Two flanges, each 171 across on a 160 neck and 7 thick at the neck, meet face to face at a robot's base joint. The lower one has a 10° back and the upper a flat one; two equal half rings must pull them together from outside and hold 1,530 N m of tilt and 1,140 N m of torque. From the meeting plane there is room down to 13.5 and up to 12, and a sheet cover with a 100 inner radius lies round the halves, fixed at mid height by two M3 screws in each, 3.4° either side of its middle. The set must take up small errors in flange thickness, and water reaches it. We need 800 halves a year.

A tapered groove turns the pull of two M6 screws into axial force. With paste on the flanks and 10 kN in each screw, the pair presses with 2π × 10 / (tan 15.7° + 0.1) = 165 kN. The tilt asks for 2 × 1,530 / 0.079 = 39 kN. Friction of 0.15 then holds 165 × 0.15 × 79 = 1,950 N m.

The upper lip is 4.5 thick. It carries 315 N/mm at a lever of 3.5, which bends it with about 330 MPa. Aluminium 6061 would yield, so the halves are 42CrMo4, zinc plated against the water.

They are turned as one ring, 200 across and 23 high, and slit to leave a gap of 7. Bore and groove floor have 1.5 of room, which takes up 1.5 × tan 10° = 0.26 of slack. Each half passes one screw and is tapped for the other, 3 deeper than the screw needs, so the halves can close.

CAD program (build123d, mm):

```python
"""Swivel clamp half.

z runs up the joint's axis, and the flanges meet at z = 136. J1 is this base joint; J4, farther out, has a smaller clamp of the same kind."""

import math
from collections import namedtuple
from dataclasses import dataclass
from build123d import *

JOINT_GAP = 1.5
LEAD_IN = 0.5
SHIM = 0.2  # friction shim on each sensor's hub, and on each edge of a flex plate
PITCH = {2.5: 0.45, 3: 0.5, 4: 0.7, 5: 0.8, 6: 1, 8: 1.25, 10: 1.5, 12: 1.75, 16: 2}
CLEARANCE = {2.5: 2.9, 3: 3.4, 4: 4.5, 5: 5.5, 6: 6.6, 8: 9, 10: 11}
COUNTERBORE = {3: 6.5, 4: 8, 5: 9.5, 6: 11, 8: 14.5, 10: 17.5}
WASHER = {5: (5.3, 10, 1), 8: (8.4, 16, 1.6), 10: (10.5, 20, 2)}  # ISO 7089, 300 HV: bore, outside, thickness
SCREW_LENGTHS = (4, 5, 6, 8, 10, 12, 16, *range(20, 70, 5), *range(70, 120, 10))
BAND_SHEET = 1.9
BRACKET_SHEET = 2.28
SWIVEL_BAND = (100, 24)  # seat radius, width
BAND_TURN = 90
HUB_SPIGOT = 6
HUB_PILOT = 3
CLAMP_TAPER = 10
CLAMP_GAP = 7
CLAMP_ROOM = 1.5
SENSOR_BOARD_HOLES = [(-16.5, 7.5), (16.5, 7.5)]
SPACER = 3
BOARD_THICKNESS = 1.6
BRACKET_PITCH = 13
PLUG = (6, 18, 24)
PLUG_ANGLE = 225
ENCODER_ANGLE = 135
LUG_SHEET = 0.8


def frame(origin, z, x):
    return Plane(origin, x_dir=x, z_dir=z).location


HERE, OVER = Location(), Rot(180, 0, 0)
Holes = namedtuple("Holes", "what kind d depth places fine", defaults=[0])  # each goes down from its place; fine: the pitch of a fine thread


def circle_of(across, angles, z=0):
    """Places on a bolt circle."""
    return [Rot(0, 0, a) * Pos(across / 2, 0, z) for a in angles]


def around(radius, angles, z):
    """Places on a cylinder, looking outward."""
    return [Rot(0, 0, a) * Pos(radius, 0, z) * Rot(0, 90, 0) for a in angles]


def spaced(count, first=0):
    return [first + 360 * k / count for k in range(count)]


def seen_from(at, holes):
    return [h._replace(places=[at * p for p in h.places]) for h in holes]


@dataclass
class Screws:
    """A set of like screws. Their spots lie in the face that is tapped, z toward the heads.

    Cap screws are of grade 12.9. Threads are set with a medium locker, which also seals the holes that are tapped through a wall.
    Earth screws go in dry, and the covers' screws have a dry patch, which is harmless to the plastic."""

    what: str
    d: float
    spots: list
    grip: float  # with the washer
    hold: float = 1.5  # least thread in use, in diameters
    standard: str = "ISO4762"
    washers: bool = False

    @property
    def length(self):
        return next(n for n in SCREW_LENGTHS if n >= self.grip + self.hold * self.d)

    @property
    def piece(self):
        return f"{ {'ISO4762': 'Screw', 'ISO7380': 'Button screw', 'ISO10642': 'Sunk screw', 'DIN923': 'Shoulder screw'}[self.standard]} M{self.d}x{self.length}"

    def heads(self, at=HERE):
        return [at * s * Pos(0, 0, self.grip) for s in self.spots]

    def tapped(self, through=0):
        depth = through or math.ceil(self.length - self.grip + 1.5 * PITCH[self.d] + 0.3)
        return Holes(self.what, "tap through" if through else "tap", self.d, depth, self.spots)

    def passing(self, thickness=None):
        thickness = thickness or self.grip
        return Holes(self.what, "drill", CLEARANCE[self.d], thickness, [s * Pos(0, 0, thickness) for s in self.spots])

    def sunk(self, thickness):
        clear = self.passing(thickness)
        if self.standard == "ISO10642":
            return [clear._replace(kind="countersink", d=self.d, places=self.heads(), depth=self.grip + 0.5)]
        across, deeper = (WASHER[self.d][1] + 1, WASHER[self.d][2]) if self.washers else (COUNTERBORE[self.d], 0)
        return [clear, clear._replace(kind="counterbore", d=across, depth=thickness - self.grip + deeper)]


def drill(*sets):
    """Cuts sets of holes in the part that is being built. Threads are plain, at the major diameter."""
    for h in sets:
        r, top = h.d / 2, 1
        if h.kind == "tap":
            core, foot = r - PITCH[h.d] / 2, h.depth + 3 * PITCH[h.d]
            side = [(r, top), (r, -h.depth), (core, -h.depth), (core, -foot)]
        elif h.kind == "countersink":
            rim, core = 1.12 * h.d + 0.1, CLEARANCE[h.d] / 2
            side = [(rim + top, top), (core, core - rim), (core, -h.depth)]
        else:
            side = [(r, top), (r, -h.depth - {"ream": 1, "counterbore": 0}.get(h.kind, 0.4))]
        tool = barrel([(0, top), *side, (0, side[-1][1])])
        add([tool.moved(p) for p in h.places], mode=Mode.SUBTRACT)


class R(float):
    """As a corner's third number: a radius. A plain number there is a chamfer."""


def broken(corners):
    """For each corner of a closed outline: where it starts, its middle if it is round, and where it ends."""
    out = []
    for before, here, after in zip(corners[-1:] + corners[:-1], corners, corners[1:] + corners[:1]):
        p = Vector(*here[:2])
        if len(here) == 2:
            out.append((p, None, p))
            continue
        u, v = ((Vector(*q[:2]) - p).normalized() for q in (before, after))
        half, size = math.radians(u.get_angle(v)) / 2, here[2]
        if isinstance(size, R):
            out.append((p + u * (size / math.tan(half)), p + (u + v).normalized() * (size / math.sin(half) - size), p + v * (size / math.tan(half))))
        else:
            out.append((p + u * size, None, p + v * size))
    return out


def outline(corners, plane=Plane.XZ):
    """The face within corners (radius, z)."""
    edges, parts = [], broken(list(corners))
    for (start, middle, end), (onward, _, _) in zip(parts, parts[1:] + parts[:1]):
        if middle is not None:
            edges.append(Edge.make_three_point_arc(*map(plane.from_local_coords, (start, middle, end))))
        elif (end - start).length > 1e-6:
            edges.append(Edge.make_line(*map(plane.from_local_coords, (start, end))))
        if (onward - end).length > 1e-6:
            edges.append(Edge.make_line(*map(plane.from_local_coords, (end, onward))))
    return Face(Wire(edges))


def barrel(corners, at=HERE):
    return Solid.revolve(outline(corners), 360, Axis.Z).moved(at)


Bearing = namedtuple("Bearing", "name bore across width")


def bond_screw(place):
    return Screws("bond", 4, [place], LUG_SHEET, 1.3, "ISO7380")


@dataclass(eq=False)
class Motor:
    """A frameless servo motor with its shaft, brake and encoder. Joints of like size share all of it.

    Housing, end shield, brake, encoder and rear cap each stand in a pilot of the one before, and all come off with their screws."""

    name: str
    rating: str
    stator_d: float
    stator_bore: float
    stack: float
    winding: float
    body_d: float
    front: Bearing
    rear: Bearing
    tail: Bearing  # of the cable tube
    seal: tuple  # shaft seal: land, outside, width
    bore: float
    tube_bore: float
    shield: float
    brake: tuple  # outside, length, disc, N m
    brake_circle: float
    lead: float  # of the stator
    screws: tuple  # end shield, brake, wave generator
    shaft_end: float
    output_face: float
    bracket: tuple  # radius of the tab, of the screws

    def __post_init__(self):
        self.stack_front = -self.winding - 2
        self.stack_rear = self.stack_front - self.stack
        self.shield_spigot = 3
        self.housing_end = self.stack_rear - self.winding - 2 - self.shield_spigot
        self.rear_seat = self.housing_end + self.shield_spigot - self.rear.width
        self.shield_back = self.housing_end - self.shield
        self.shield_rim = self.shield_back - 1.5
        self.brake_back = self.shield_back - self.brake[1]
        self.encoder_back = self.brake_back - 7
        self.cap_floor = self.encoder_back - 5
        self.tail_seat = self.cap_floor - self.tail.width
        self.back = self.tail_seat - 2
        self.pilot_d = self.body_d + 1
        self.seal_seat = self.front.width + 1.5
        self.nose = self.seal_seat + self.seal[2] + 1
        self.magnet_seat = self.front.bore + 1
        self.flats = self.rear.bore - 3
        self.code_d, self.rear_pilot, self.rear_r = self.flats + 11, self.flats + 17, self.brake[0] / 2
        self.cap_flat = self.rear_pilot / 2 + 5.5
        self.tube_d, self.tube_end = self.tail.bore, self.output_face + round(self.tail.bore / 4)
        self.spigot_d = round(self.tube_bore + 6)
        self.wave_recess = self.seal[0] + 2
        self.shield_screws = Screws("end shield", self.screws[0], [p * OVER for p in circle_of((self.stator_d + self.body_d) / 2, spaced(6, 30), self.housing_end)], self.housing_end - self.shield_rim)
        self.brake_screws = Screws("brake", self.screws[1], [p * OVER for p in circle_of(self.brake_circle, (45, 135, 270), self.shield_back)], self.shield_back - self.back, 1.3)
        self.wave_screws = Screws("wave generator", self.screws[2], circle_of((self.seal[0] + self.bore) / 2, spaced(6), self.shaft_end), 4, 1.2)
        self.bracket_screws = Screws("harness bracket", 3, [Pos(self.bracket[1], s * BRACKET_PITCH / 2) for s in (-1, 1)], BRACKET_SHEET, 1.2)
        self.back_frame = Rot(0, 0, 90) * Pos(0, 0, self.back) * OVER
        self.key_at = around(self.body_d / 2, [0], self.stack_front - self.stack / 2)[0]
        # Each ring's set screw is reached from the side before the next piece goes on.
        self.code_screws = [Holes("code ring", "tap through", 2.5, (self.code_d - bore) / 2, around(self.code_d / 2, [0], z))
                            for bore, z in ((self.flats, self.brake_back - 3), (self.tube_d, self.encoder_back - 2.6))]
        beside = self.rear_r + PLUG[0] / 2
        self.notch_at = circle_of(2 * beside, [PLUG_ANGLE], self.shield_rim)[0]
        self.plug_at = self.notch_at * Pos(0, 0, -9)
        self.bond_screw = bond_screw(self.notch_at * Pos(0, 14) * Rot(0, 0, -90) * OVER)
        self.tab_screw = bond_screw(circle_of(2 * beside + 6, [180], self.shield_rim)[0] * Rot(0, 0, -90) * OVER)
        self.brake_socket = circle_of(2 * beside - 2, [PLUG_ANGLE - round(math.degrees(14 / self.rear_r))], self.brake_back + 8)[0]
        self.encoder_socket = circle_of(2 * beside, [ENCODER_ANGLE], self.brake_back - 3.5)[0]


LARGE = Motor("large", "1500 W 7.2 N m 200 V 7 A", 140, 92, 38, 11, 159, Bearing("6812", 60, 78, 10), Bearing("6811", 55, 72, 9), Bearing("6708", 40, 50, 6),
              (58, 72, 8), 44, 36, 9, (118, 26, 86, 16), 100, 5.5, (5, 4, 4), 42, 75, (15.5, 50))


@dataclass(eq=False)
class Support:
    """At J1 and J4 a second crossed roller bearing stands on the reducer's ring, and takes the arm's weight and tilt past reducer and sensor.

    The sensor drives its inner ring through a riser and a flex plate. The ring carries a hub, against which a two-piece clamp
    with a tapered groove draws the next link. The band hides it all."""

    name: str
    bore: float
    outer: float  # height of the outer ring
    bolts: tuple  # of the inner ring: circle, thread
    grease_seal: tuple  # in the sleeve: outside, width
    plate: float  # thickness of the flex plate
    pressure_ring: float
    spigot_d: float
    neck_r: float
    tip_r: float
    flange: float
    lip: float  # of the clamp
    screw: tuple  # across the clamp's gap: radius, seat, thread
    dowel: float
    band: tuple


@dataclass(eq=False)
class Drive:
    """A hollow strain wave reducer of one catalogue size, with its motor housing and torque sensor."""

    size: int
    motor: Motor
    across: float
    flange: float  # top of the motor housing's flange
    ring: float  # height of the reducer's fixed ring
    fixed_bolts: tuple  # circle, thread
    output_d: float
    output_bolts: tuple
    seal_width: float
    sensor: float
    spoke_width: float  # at the waist
    hub_r: float
    hub_bolts: tuple  # circle, thread, count
    dowel: float
    floor: float  # of the driven piece, or of the hub
    board_y: float
    cord: float  # of the O-rings
    face_rings: tuple  # O-rings in the output face: outside its screws, under the lid
    ways: tuple  # angles at which grease goes in and out
    retained: float  # angle of the first of three screws that hold reducer and motor together
    grams: tuple  # flexspline side, output side, wave generator
    washers: bool = False  # where the hub's screws bear on a casting
    seat: float = 0
    support: Support = None

    def __post_init__(self):
        m, s = self.motor, self.support
        self.face = m.output_face
        self.ring_top, self.hub_face = self.flange + self.ring, self.face + self.sensor
        self.rim = self.seam = self.face - 1
        self.clamped = retained_at = self.ring_top
        self.floor_face = self.hub_face + self.floor
        self.hub_heads = self.floor_face - self.hub_bolts[1] - 0.5
        self.lead_r = max(self.hub_r + 3.5, 28.5)
        if s:
            self.sleeve_top = self.hub_face - 2
            self.clamped, retained_at = self.sleeve_top + s.outer, self.sleeve_top - m.screws[0] - 5
            self.inner_top = self.clamped + 0.5 + HUB_PILOT
            self.plate_top = self.inner_top + s.plate
            self.hub_foot, self.hub_heads = self.plate_top + SHIM, self.plate_top + s.pressure_ring
            self.rim = self.clamped + self.fixed_bolts[1] + 0.5 + self.seal_width
            self.clamp_foot = self.rim + JOINT_GAP + 0.5
            self.split = self.clamp_foot + s.lip + s.flange
            self.shoulder = self.split + s.flange + s.lip + 0.5
            self.seam, self.floor_face = self.shoulder - s.band[1] - JOINT_GAP, self.split + HUB_SPIGOT
            self.land_d = min(self.output_d, 2 * s.neck_r)
            self.hub_pilot, self.lead_r = self.land_d - 6, (self.hub_r - 1 + s.bore / 2) / 2
        self.next_face = self.seam + JOINT_GAP
        self.shim_seat = self.hub_face - SHIM
        self.spline_r = self.size * 1.27
        self.well_d, self.seal_d, self.recess_d = self.across + 1, self.across + 4, self.output_d + 0.3
        self.housing_spigot, self.lid_d = self.output_d - 6, self.output_bolts[0] - self.output_bolts[1] - 2.5
        self.lid_face, self.lid_top, self.spoke_foot = self.face + 1.5, m.tube_end + 1, self.face + 2
        self.rim_r = (self.output_bolts[0] - COUNTERBORE[self.output_bolts[1]]) / 2 - 1.25
        self.spoke_r, self.spoke_length = (self.rim_r + self.hub_r) / 2, self.rim_r - self.hub_r
        self.groove = (self.face + 2 * self.cord + 0.3, {1.5: 2, 2: 2.65}[self.cord], self.output_d - 1.5 * self.cord + 0.25)  # middle, width, root
        self.way_d, self.way_z, self.way_r = 4 if self.size > 25 else 3, (self.seat + self.flange) / 2, round(self.spline_r + 4)
        circle, d = self.fixed_bolts
        self.fixed_screws = Screws("reducer", d, circle_of(circle, spaced(12, 15), self.seat), self.clamped - self.seat)
        self.seat_ring = self.fixed_screws.tapped().depth + 3 * PITCH[d] + d / 2 + 1 - self.seat
        self.clock_at = circle_of(circle, [0], self.seat)[0]
        self.retaining_screws = Screws("retaining", m.screws[0], circle_of(circle, spaced(3, self.retained), self.flange), retained_at - self.flange)
        circle, d = self.output_bolts
        self.output_screws = Screws("reducer output", d, circle_of(circle, spaced(12, 15), self.face), self.sensor - d - 1.5, 1.1)
        circle, d, count = self.hub_bolts
        self.hub_screws = Screws("sensor hub", d, circle_of(circle, spaced(count), self.shim_seat), self.hub_heads - self.shim_seat, 1, washers=self.washers)
        self.dowel_at = circle_of(circle, [180 + 180 / count], self.hub_face)[0]
        self.bond_screw = bond_screw(circle_of(circle + 19, [180 + 180 / count], self.floor_face)[0] * Rot(0, 0, 90))
        self.leads = circle_of(2 * self.lead_r, spaced(2, 150), self.floor_face)
        self.boards = [Rot(0, 0, a) * Pos(0, self.board_y, self.floor_face) for a in spaced(2)]
        self.board_screws = Screws("sensor board", 2.5, [b * Pos(p) for b in self.boards for p in SENSOR_BOARD_HOLES], SPACER + BOARD_THICKNESS, 1.3)


SWIVEL = Support("Swivel", 120, 18, (132, 6), (170, 5), 0.76, 6, 146, 80, 85.5, 7, 4.5, (92, 13.5, 6), 4, SWIVEL_BAND)
SIZE_45 = Drive(45, LARGE, 190, 19, 36, (180, 6), 162, (140, 8), 7, 18, 6, 47, (76, 10, 8), 6, 11, 42, 2, ((153, 2), (120, 2)), (240, 300), 30, (2300, 4100, 1200), seat=9, support=SWIVEL)


def flank(j, r):
    """The height of the tapered flank that the clamp bears on. It is flat enough to lock itself."""
    return j.split - j.support.flange + (r - j.support.neck_r) * math.tan(math.radians(CLAMP_TAPER))


def clamp_groove(j):
    """Bore, radius of the groove's floor, and height of its flat flank. The room at bore and floor takes up 0.26 of slack between the flanges."""
    s = j.support
    return s.neck_r + CLAMP_ROOM, s.tip_r + CLAMP_ROOM, j.split + s.flange


def clamp_profile(j):
    s, (bore, root, flat) = j.support, clamp_groove(j)
    return [(bore, flat + s.lip, 0.3), (bore, flat), (root, flat), (root, flank(j, root)), (bore, flank(j, bore)), (bore, j.clamp_foot, 0.3),
            (s.band[0], j.clamp_foot, LEAD_IN), (s.band[0], flat + s.lip, LEAD_IN)]


def clamp_screw(j):
    """Both flanks are coated with MoS2 paste. Tightened to 10 kN at J1 and 5 kN at J4, the two screws then press the flanges together with about 165 and 80 kN.

    Dry, at a friction of 0.3, it would still be 79 and 39; the tilt of a stop asks for 40 and 27. Of J1's torque the faces alone would then hold 940 N m, and the dry flanks the rest. A gap under 4.5 between the halves shows a set that is out of size."""
    r, seat, d = j.support.screw
    return Screws("clamp", d, [frame((r, -CLAMP_GAP / 2, j.split), (0, 1, 0), (1, 0, 0))], seat + CLAMP_GAP / 2, 1.3)


def band_screws(j):
    """The band's seams lie a quarter turn from the clamp's gaps."""
    r, width = j.support.band
    near = round(math.degrees(6 / r), 1)
    return Screws("band", 3, around(r, [BAND_TURN + a for a in (-near, near, 180 - near, 180 + near)], j.next_face + width / 2), BAND_SHEET, 1.3, "ISO7380")


def clamp_holes(j):
    """Each half passes one screw and takes the other's thread, which is deep enough for the halves to close by all their room.

    The head's pocket is set outward, so that it opens cleanly; two holes hold the half for slitting."""
    (r, seat, d), outside, screw, band = j.support.screw, j.support.band[0], clamp_screw(j), band_screws(j)
    top, thread = math.ceil(math.sqrt(outside**2 - (r - COUNTERBORE[d] / 2) ** 2)), screw.tapped()
    return [Holes("clamp", "drill", CLEARANCE[d], seat - CLAMP_GAP / 2, [screw.spots[0] * Pos(0, 0, CLAMP_GAP) * OVER]),
            Holes("clamp", "counterbore", COUNTERBORE[d] + 4, top - seat, [screw.spots[0] * Pos(2.2, 0, top + CLAMP_GAP / 2)]),
            *seen_from(Rot(0, 0, 180), [thread._replace(depth=thread.depth + 2 * CLAMP_ROOM)]), band.tapped()._replace(places=band.spots[:2]),
            Holes("fixture", "drill", CLEARANCE[4], 2 * (j.split - j.clamp_foot), [p * OVER for p in circle_of(outside + clamp_groove(j)[1], (50, 130), j.clamp_foot)])]


j = SIZE_45

with BuildPart() as part:
    revolve(outline(clamp_profile(j)), Axis.Z)
    split(bisect_by=Plane.ZX.offset(CLAMP_GAP / 2))
    drill(*clamp_holes(j))

result = part.part
```
